The battery of a small quadcopter slides by hand into a bay 8.3 mm high and must stay there in flight and in a bump, without a latch, yet still pull out easily. This part takes up the spare height below the cell and holds it by friction. The cell weighs 9.4 g and measures 37 mm along the slide, 20 mm across and 7 mm thick, though thin ones come at 6.7 mm; its soft pouch must not be dented. On the bay's floor there is a flat strip 31 mm long and 6.8 mm wide for the part, and a ramp 1.1 mm high at the entry end leads the cell in; 200,000 are wanted a year.

The gap over the floor is 1.3 mm with a normal cell and 1.6 mm with a thin one, so the part has to be soft and work over that range. A 2 mm foam strip is squeezed by 0.7 mm, or 35 %, under the first and by 0.4 mm, or 20 %, under the second. It grips both, and spreads its pressure over the pouch.

It is 29 x 6 mm, nearly all of the flat strip, so the cell is held along most of its length and does not rock. The ramp covers more than half of the free foam's height, so the incoming cell rides onto the pad and does not butt against its end.

Self-adhesive foam, die-cut with 1 mm corners, needs no other fixing. The pull needed to draw the cell out, and the grip after long squeezing, are to be tested.

The model, in FreeCAD:

```python
"""Cell pad."""

import FreeCAD as App
import Part
from FreeCAD import Vector

PAD_L = 29
PAD_W = 6
PAD_T = 2
PAD_CORNER = 1
UP = Vector(0, 0, 1)

pad = Part.makeBox(PAD_L, PAD_W, PAD_T, Vector(-PAD_L / 2, -PAD_W / 2, 0))
corners = [
    e for e in pad.Edges
    if abs(e.tangentAt(e.FirstParameter).dot(UP)) > 0.99
]
pad = pad.makeFillet(PAD_CORNER, corners)

result = pad
Part.show(result)
```
